Where two parts of a robot arm meet at a turning joint, a hard, bright ring should mark the seam and give the rubber band beside it a straight edge. Measure from the casting's shoulder, which is 115 mm across.

A collar 109 h8 across stands on that shoulder. Radial screws round it have heads 5.5 across, centred 9 mm from the shoulder, and must go in and out with the ring in place. The rubber band and a foam ring cover them afterwards; the band and the turning housing beyond are 116 across.

The ring carries no load except knocks and hands. It lives indoors with splashes, from 0 to 45 °C. We build 1,200 of these seams a year.

The screw heads begin at 9 − 2.75 = 6.25 mm, so the ring may be 6 mm wide and no more. Its outside is 116, level with the band and the housing.

I turn it from 6061-T6 tube, part it off and polish it. Tube wastes little metal on a ring with a 3.5 mm wall, and polished aluminium is bright without a coating that knocks could chip. Bare, it dulls slowly under hands and splashes, and metal polish on a cloth brings it back.

No screw fits in this width without showing, so the ring is bonded to the collar. The bore is 109.06 H8, which leaves 0.03 mm per side for the adhesive. All edges have a 0.3 mm chamfer, for hands and so that the ring starts easily on the collar.

CAD program (OpenSCAD, mm):

```openscad
// Large seam ring.

$fn = 96;

EDGE = 0.3;  // chamfer on small shafts and thin rings
BOND = 0.03;  // radial gap of a bonded seat
r = 58;
collar = 54.5;
ring = 6;

// The half section of a ring with chamfered corners.
module ring_outline(inner, outer, z0, z1, edge) {
    polygon([
        [inner + edge, z0], [outer - edge, z0],
        [outer, z0 + edge], [outer, z1 - edge],
        [outer - edge, z1], [inner + edge, z1],
        [inner, z1 - edge], [inner, z0 + edge]
    ]);
}

module seam_ring() {
    rotate_extrude($fn = 360)
        ring_outline(collar + BOND, r, 0, ring, EDGE);
}

seam_ring();
```
